This piece carries a servo's motor, gear pins and potentiometer, between bottom cover and top case. Datum: middle of the servo's underside, x toward the output, z up; axes on y = 0; mm.

- Outside 40.6 × 20.2; seams at z 3.2 and 21.2; 2 mm case screws pass at (±17.8, ±7.6).
- x −10.1: motor Ø17, face z 20.2, boss Ø4 × 1, M1.6 threads at y ±5; pinion Ø3.8 up to z 23.6. Above it a Ø1.4 pin, foot z 24.4, for a bell-shaped gear: bore Ø6.6, underside z 23.75, inner roof 27.55.
- x −1.1: Ø1.4 pin, foot z 20.7; first gear Ø15.4, z 22.35 to 23.35, meshing with the motor pinion.
- x 10.1: potentiometer 11 square × 5, face z 20.6, neck Ø4 × 3, shaft Ø3 rising into the output gear, whose bushing (Ø6.05, z 25.5 to 28.1) needs a journal; 85 N.
- Board 17 wide, top z 3.4.
- Lead grommet, output end, z 4.3.

200,000 a year; dust, damp.

Everything hangs on one deck, so I mould deck and walls together in PA6-GF30; at 200,000 a year a mould is the natural choice.

The hard spot is x −10.1, where a gear pin must stand directly above the motor pinion. A bridge 6.2 mm across spans the pinion and holds the pin in a seat 3 mm deep. Its side is open toward the first gear, which slides in sideways. Both pin seats are 1.385 mm, a press fit.

At the output a hollow boss of 5.95 mm is the journal, and the potentiometer's shaft passes through it. The 85 N act 4.8 mm above the deck: 408 N·mm on about 40 mm³ of boss and collar, only 10 MPa.

The motor's boss sits in a pilot that the bridge's window leaves open on one side. Three crush ribs hold the motor for assembly, and one pushes the boss against the pilot's closed side. Ribs with crush ribs grip the potentiometer, beside a boss for its screw. Two wall ribs reach down to the board.

The model, in build123d:

```python
"""Middle case."""

import math
from collections import namedtuple
from functools import cache
from build123d import *

CASE_L, CASE_W, CORNER_R = 40.6, 20.2, 1.2  # at the lower seam, where it is widest
WALL, DRAFT, INSIDE_R = 1.2, 0.55, 0.35
LOWER_SEAM, UPPER_SEAM = 3.2, 21.2
STEP_H, STEP_W, STEP_PLAY = 0.8, 0.65, 0.06  # the stepped joint at both seams
LEAD_IN = 0.2
SLOPE = math.tan(math.radians(DRAFT))
SEAM_INSET = (UPPER_SEAM - LOWER_SEAM) * SLOPE
SCREW_PITCH, POST_R = (35.6, 15.2), 2  # case screws
SCREW_HOLE = 2.2
SCREW_PILOT = 1.65
Stage = namedtuple("Stage", "module pinion wheel centres shift pinion_tip wheel_tip face backlash")  # the pinion's shift, the wheel's face
STAGES = [
    Stage(0.3, 10, 50, 9, 0.4, 3.78, 15.36, 1, 0.06),  # module 0.25 is usual in this stage, but the finest hob is 0.3
    Stage(0.3, 10, 50, 9, 0.35, 3.76, 15.36, 1.4, 0.06),
    Stage(0.4, 9, 35, 9, 0.55, 4.72, 14.76, 2.7, 0.04),
    Stage(0.45, 13, 36, 11.2, 0.4, 7.12, 16.96, 4.1, 0.04),
]
OUTPUT_X = 10.1
CENTRE_X = OUTPUT_X - STAGES[3].centres
MOTOR_X = CENTRE_X - STAGES[0].centres  # the end pin stands in line with the motor
DECK_UNDER, DECK_TOP = 20.6, UPPER_SEAM + STEP_H
END_PLAY = 0.15  # above and below each gear, or the pair on the centre pin
TIP_ROOM = 0.35  # between tooth tips and the case
FIRST_Z = 22.35
OUTPUT_Z = 25.5
PIN_SEAT = 1.385
CENTRE_PIN_Z = 20.7
END_PIN_Z = 24.4
CENTRE_BOSS_D = 3.4
BRIDGE_D, BRIDGE_NECK_D, BRIDGE_ROOF, BRIDGE_STEP, BRIDGE_TOP, WINDOW_X = 6.2, 4, 23.8, 24.9, 27.4, 0.7
JOURNAL_D = 5.95
COLLAR_D = 8
BUSH_L = 2.6
PIVOT_TOP = OUTPUT_Z + BUSH_L
BOARD_W = 17
BOARD_T = 0.8
BOARD_Z = 2.6
BOARD_TOP = BOARD_Z + BOARD_T
GRIP_X, GRIP_Y, GRIP_T = 13.9, 7.6, 1.1  # ribs of the middle case and pads of the cover, which grip the board's edges
MOTOR_D = 17
MOTOR_L = 16.5
MOTOR_BOSS_D = 4
STAND_OFF = 0.3
MOTOR_FACE = BOARD_TOP + STAND_OFF + MOTOR_L
MOTOR_SCREW_HOLE = 1.8
MOTOR_SCREW_PITCH = 10
POT_W = 11
POT_H = 5
POT_BUSH_D = 4
POT_BUSH_H = 3
POT_SHAFT_D = 3
POT_BACK = DECK_UNDER - POT_H
POT_BOSS_D = 3.6
POT_PLAY = 0.12
POT_PILOT_PLAY = 0.02
POT_RIB_H = 4
POT_BOSS_Z = POT_BACK + 0.4  # short of the back of the thinnest potentiometer, so that the screw's flange always clamps it
CRUSH = 0.04
CRUSH_R = 0.3
POT_SCREW_X = OUTPUT_X - POT_W / 2 - POT_BOSS_D / 2 - 0.1
LEAD_Z = 4.3
NECK_W = 6
NECK_H = 3
STANDING = (Align.CENTER, Align.CENTER, Align.MIN)
HANGING = (Align.CENTER, Align.CENTER, Align.MAX)
SCREWS = [(sx * SCREW_PITCH[0] / 2, sy * SCREW_PITCH[1] / 2) for sx in (-1, 1) for sy in (-1, 1)]


def level(z):
    return Plane.XY.offset(z)


def outline(z, inset=0.0):
    """The case in plan."""
    with BuildSketch(level(z)) as plan:
        RectangleRounded(CASE_L - 2 * inset, CASE_W - 2 * inset, max(CORNER_R - inset, 0.5))
    return plan.sketch


def room(foot, ceiling, inset, rounded=0.0):
    """The inside of the case, drafted from its foot, with a screw post in each corner."""
    with BuildPart() as inside:
        for z in (foot, ceiling):
            lean = abs(z - foot) * SLOPE
            with BuildSketch(level(z)):
                Rectangle(CASE_L - 2 * (inset + lean), CASE_W - 2 * (inset + lean))
                with GridLocations(SCREW_PITCH[0] + 2 * POST_R, SCREW_PITCH[1] + 2 * POST_R, 2, 2):
                    RectangleRounded(4 * POST_R + 2 * lean, 4 * POST_R + 2 * lean, POST_R + lean, mode=Mode.SUBTRACT)
        loft(ruled=True)
        if rounded:
            fillet(inside.edges().group_by(Axis.Z)[-1], rounded)
    return inside.part


def turned(*profile):
    """A solid of revolution about z from (diameter, z) corners."""
    with BuildPart() as solid:
        with BuildSketch(Plane.XZ):
            with BuildLine():
                Polyline(*[(d / 2, z) for d, z in profile], close=True)
            make_face()
        revolve(axis=Axis.Z)
    return solid.part


def core_pin(d, mouth, end, lead_in=LEAD_IN, draft=0.0):
    """A round hole along z, d across at its end, with a chamfer at its mouth."""
    way = math.copysign(1, end - mouth)
    wide = d + 2 * draft * abs(end - mouth)
    return turned((0, mouth), (wide + 2 * lead_in, mouth), (wide, mouth + way * lead_in), (d, end), (0, end))


def middle_skin():
    """The outside of the middle case, up to the deck."""
    with BuildPart() as skin:
        extrude(outline(LOWER_SEAM), UPPER_SEAM - LOWER_SEAM, taper=DRAFT)
        extrude(outline(UPPER_SEAM, SEAM_INSET + STEP_W + STEP_PLAY), STEP_H)
        chamfer(skin.edges().group_by(Axis.Z)[-1], 0.15)
    return skin.part


def crush_rib(r, straight, length):
    """A round rib that hangs from the deck and runs out in a cone, as a lead-in."""
    return turned((0, DECK_UNDER), (2 * r, DECK_UNDER), (2 * r, DECK_UNDER - straight), (r / 2, DECK_UNDER - length), (0, DECK_UNDER - length))


def bridge_window():
    """The opening through the deck and the bridge's side, where the first gear meets the motor pinion."""
    with BuildPart() as window:
        with BuildSketch(level(MOTOR_FACE)):
            with Locations((MOTOR_X, 0)):
                Circle(BRIDGE_D / 2 + 0.15)
            split(bisect_by=Plane.YZ.offset(MOTOR_X + WINDOW_X - 0.05))
        extrude(amount=BRIDGE_ROOF - MOTOR_FACE, taper=DRAFT)
    return window.part


@cache
def make_middle_case():
    foot = LOWER_SEAM + STEP_H
    with BuildPart() as case:
        add(middle_skin())

        # Motor room, the step that takes the bottom cover, screw ways and grommet notch
        extrude(outline(LOWER_SEAM, STEP_W), STEP_H, mode=Mode.SUBTRACT)
        add(room(foot, DECK_UNDER, WALL, INSIDE_R), mode=Mode.SUBTRACT)
        with Locations(*SCREWS):
            add(core_pin(SCREW_HOLE, foot, DECK_TOP, 0.1, SLOPE), mode=Mode.SUBTRACT)
        with BuildSketch(Plane.YZ.offset(CASE_L / 2)):
            with Locations((0, LOWER_SEAM)):
                Trapezoid(NECK_W + 0.1, LEAD_Z + NECK_H / 2 - LOWER_SEAM, 90 - DRAFT, align=(Align.CENTER, Align.MIN))
        extrude(amount=2 * WALL, both=True, mode=Mode.SUBTRACT)

        # Under the deck: motor pad, partition, the potentiometer's ribs and screw boss
        with BuildSketch(level(MOTOR_FACE)):
            with Locations((MOTOR_X, 0)):
                SlotCenterToCenter(MOTOR_SCREW_PITCH, 4.4, rotation=90)
                Circle(BRIDGE_D / 2 + 1.2)
            with Locations((CENTRE_X, 0)):
                Circle(CENTRE_BOSS_D / 2 - 0.2)
        extrude(amount=DECK_UNDER - MOTOR_FACE)
        with BuildSketch(level(DECK_UNDER)):
            with Locations((MOTOR_X + MOTOR_D / 2 + 0.2, 0)):
                Rectangle(1.1, CASE_W - WALL - 2 * SEAM_INSET, align=(Align.MIN, Align.CENTER))
        extrude(amount=-MOTOR_L / 2, taper=DRAFT)
        with BuildSketch(level(DECK_UNDER)), Locations((OUTPUT_X, 0)), GridLocations(1, POT_W + POT_PLAY + 1.1, 1, 2):
            Rectangle(POT_W - 3, 1.1)
        extrude(amount=-POT_RIB_H, taper=DRAFT)
        with Locations((OUTPUT_X, 0)), GridLocations(POT_W - 4.5, POT_W + 2 * (CRUSH_R - CRUSH), 2, 2):
            add(crush_rib(CRUSH_R, POT_RIB_H - 1.5, POT_RIB_H - 0.3))
        with BuildSketch(level(DECK_UNDER)):
            with Locations((POT_SCREW_X, 0)):
                Rectangle(POT_SCREW_X - CENTRE_X, 1.1, align=(Align.MAX, Align.CENTER))
        extrude(amount=POT_BOSS_Z - DECK_UNDER, taper=DRAFT)
        with Locations((POT_SCREW_X, 0)):
            add(turned((0, POT_BOSS_Z), (POT_BOSS_D, POT_BOSS_Z), (POT_BOSS_D + 0.1, DECK_UNDER), (0, DECK_UNDER)))
            add(core_pin(SCREW_PILOT, POT_BOSS_Z, DECK_UNDER + 0.6, 0.2, SLOPE), mode=Mode.SUBTRACT)

        # Three crush ribs keep the motor in until it is screwed; the one on the partition holds its boss
        # against the closed side of the pilot, away from the first gear
        with Locations((MOTOR_X, 0)), PolarLocations(MOTOR_D / 2 + 2 * CRUSH_R - CRUSH, 3, -90, 180, endpoint=True):
            add(crush_rib(2 * CRUSH_R, 3, 7))

        # On each side wall a rib down to the board
        rib_w, toe_w = CASE_W / 2 - WALL + 0.1 - GRIP_Y, BOARD_W / 2 + 0.1 - GRIP_Y
        with BuildSketch(level(foot)), Locations((GRIP_X, 0)), GridLocations(1, 2 * GRIP_Y + rib_w, 1, 2):
            Rectangle(GRIP_T, rib_w)
        extrude(amount=DECK_UNDER - foot, taper=-DRAFT)
        with Locations((GRIP_X, 0, foot)), GridLocations(1, 2 * GRIP_Y + toe_w, 1, 2):
            Box(GRIP_T, toe_w, foot - BOARD_TOP, align=HANGING)

        # Hollow boss on which the output gear turns, with a rib to each side and a thrust collar that clears the first wheel
        with Locations((OUTPUT_X, 0, DECK_TOP)):
            Box(1, CASE_W - 4 * WALL, 0.8, align=STANDING)
        with BuildSketch(level(DECK_TOP)):
            with Locations((OUTPUT_X, 0)):
                Circle(COLLAR_D / 2)
            split(bisect_by=Plane.YZ.offset(CENTRE_X + STAGES[0].wheel_tip / 2 + TIP_ROOM))
        extrude(amount=OUTPUT_Z - END_PLAY - DECK_TOP, taper=DRAFT)
        with Locations((OUTPUT_X, 0)):
            add(turned((0, DECK_TOP), (JOURNAL_D, DECK_TOP), (JOURNAL_D, PIVOT_TOP - 0.25), (JOURNAL_D - 0.5, PIVOT_TOP), (0, PIVOT_TOP)))
            add(core_pin(POT_BUSH_D + POT_PILOT_PLAY, DECK_UNDER, DECK_UNDER + POT_BUSH_H + 0.2, 0.3), mode=Mode.SUBTRACT)
            add(core_pin(POT_SHAFT_D + 0.4, DECK_UNDER + POT_BUSH_H + 0.2, PIVOT_TOP, 0.2, SLOPE), mode=Mode.SUBTRACT)

        # Bridge over the motor pinion with the end pin's seat, and the motor's pilot and screw holes
        with Locations((MOTOR_X, 0)):
            add(turned((0, DECK_TOP), (BRIDGE_D + 0.06, DECK_TOP), (BRIDGE_D, BRIDGE_STEP), (BRIDGE_NECK_D + 0.2, BRIDGE_STEP),
                       (BRIDGE_NECK_D, BRIDGE_TOP), (0, BRIDGE_TOP)))
            add(core_pin(PIN_SEAT, BRIDGE_TOP, END_PIN_Z), mode=Mode.SUBTRACT)
            add(core_pin(MOTOR_BOSS_D + 0.04, MOTOR_FACE, BRIDGE_ROOF, 0.2, SLOPE), mode=Mode.SUBTRACT)
            with GridLocations(1, MOTOR_SCREW_PITCH, 1, 2):
                add(core_pin(MOTOR_SCREW_HOLE, MOTOR_FACE, DECK_TOP, 0.1), mode=Mode.SUBTRACT)
        add(bridge_window(), mode=Mode.SUBTRACT)

        # Thrust collar and seat of the centre pin
        with Locations((CENTRE_X, 0, DECK_TOP)):
            Cylinder(CENTRE_BOSS_D / 2, FIRST_Z - END_PLAY - DECK_TOP, align=STANDING)
        with Locations((CENTRE_X, 0)):
            add(core_pin(PIN_SEAT, FIRST_Z - END_PLAY, CENTRE_PIN_Z, 0.1), mode=Mode.SUBTRACT)
    return case.part


result = make_middle_case()
```
